Grippers and torches bolt to this part, the last piece of a 10 kg robot.

- Tool side to ISO 9409-1-50-4-M6: Ø63 h8 outside, Ø31.5 H7 recess, four M6 on a circle of Ø50 at 45°, and a Ø6 H7 pin hole on that circle at 0°.
- Robot side: a reducer's output face of Ø52 with a centring recess of Ø20 × 4 mm and eight M3 threads, 10 mm deep, on a circle of Ø41, the first at 22.5°.
- The tool face stands 12 mm ahead of the reducer's face.
- At 90° a Ø6 gauge pin, pointing at the axis, must find the zero position. Its centre lies 2.5 mm ahead of the reducer's face.
- Peak loads: 30 N m of torque, 51 N m of bending.
- Tools are changed often. 300 a year.

Frequent tool changes wear threads and centring edges, so the flange is of C45 steel, turned, drilled and blackened.

Behind, a spigot of Ø20 and 3 mm high centres it in the 4 mm recess without bottoming. Torque passes by friction. Eight M3 screws of class 12.9 clamp with 3.3 kN each, and 8 × 3300 × 0.15 × 20.5 mm = 81 N m, against a peak of 30.

Their heads must not touch the tool, so they sit in pockets 4 mm deep, 1 mm below the face. Screws of 16 mm then pass 8 mm of steel and engage 8 mm. The pockets leave 1.65 mm to the Ø31.5 recess, which is 6 mm deep. At 22.5° they lie midway between the M6 threads and the pin hole.

The M6 threads are blind. If they ran through all 12 mm, a tool screw that reached in further would press on the reducer's face and strain the M3 screws. They are 7 mm deep, where a steel screw in steel needs about its own diameter, 6 mm. Their drillings go 10 mm down and end in a tip of 0.9 mm, which leaves 1.1 mm of steel before the reducer. A screw that is too long jams at the thread's end and still leaves the tool loose, so the robot's manual must limit the reach of tool screws into the flange to 7 mm. A notch 6 mm wide at the rear rim takes the gauge pin.

The part in CadQuery (millimetres):

```python
"""Tool flange."""

import cadquery as cq

TOOL_LENGTH = 115
PLAY = 0.04  # comes off a pilot that slips into its bore
GAUGE_D = 6
GAUGE_DEPTH = 3
PITCH = {3: 0.5, 4: 0.7, 5: 0.8, 6: 1, 8: 1.25, 10: 1.5, 12: 1.75}
CLEAR = {3: 3.4, 4: 4.5, 5: 5.5, 6: 6.6, 8: 9, 10: 11, 12: 14}
SW_6_OUT_Z, SW_6_OUT_PCD, SW_6_OUT_BOLTS, SW_6_OUT_M = 30, 41, 8, 3
J6_SEAT = 73
FLANGE_D, FLANGE_PCD, FLANGE_RECESS, FLANGE_PIN, FLANGE_SPIGOT = 63, 50, 31.5, 6, 20  # ISO 9409-1-50-4-M6
FLANGE_T = TOOL_LENGTH - J6_SEAT - SW_6_OUT_Z
J6_ZERO_LAP = 6


def turned(profile):
    """A profile of (diameter, z), revolved about the z axis."""
    return cq.Workplane("XZ").polyline([(d / 2, z) for d, z in profile]).close().revolve(360, (0, 0), (0, 1))


def tapped(m, depth):
    """A blind tapped hole with its drilled end, down from the origin."""
    drill = m - PITCH[m]
    deep = depth + 3 * PITCH[m]
    return turned([(0, 0), (m, 0), (m, -depth), (drill, -depth), (drill, -deep), (0, -deep - 0.18 * drill)])


TOOL_FLANGE = [(0, -3), (FLANGE_SPIGOT - 1, -3), (FLANGE_SPIGOT - PLAY / 2, -2.5), (FLANGE_SPIGOT - PLAY / 2, 0), (FLANGE_D - 3, 0), (FLANGE_D, 1.5), (FLANGE_D, FLANGE_T - 1),
               (FLANGE_D - 2, FLANGE_T), (FLANGE_RECESS + 1, FLANGE_T), (FLANGE_RECESS, FLANGE_T - 0.5), (FLANGE_RECESS, FLANGE_T - 6), (0, FLANGE_T - 6)]

top = cq.Workplane("XY", origin=(0, 0, FLANGE_T))

# tool screws: blind, so that a long screw can't press on the reducer
screw_hole = tapped(6, 7).val()
tool_screws = top.polarArray(FLANGE_PCD / 2, 45, 360, 4).eachpoint(lambda loc: screw_hole.moved(loc), True)

# J6 zero notch
notch_length = GAUGE_D + 1
notch = (
    cq.Workplane("XY")
    .center(0, FLANGE_D / 2 - GAUGE_DEPTH + notch_length / 2)
    .slot2D(notch_length + GAUGE_D, GAUGE_D, 90)
    .extrude(J6_ZERO_LAP)
)

result = (
    turned(TOOL_FLANGE)
    .cut(tool_screws)
    .cut(notch)
    .copyWorkplane(top)
    # pin hole
    .pushPoints([(FLANGE_PCD / 2, 0)])
    .hole(FLANGE_PIN)
    # output screws and their heads
    .copyWorkplane(top)
    .polarArray(SW_6_OUT_PCD / 2, 180 / SW_6_OUT_BOLTS, 360, SW_6_OUT_BOLTS)
    .cboreHole(CLEAR[SW_6_OUT_M], 6.2, 4)
)
```
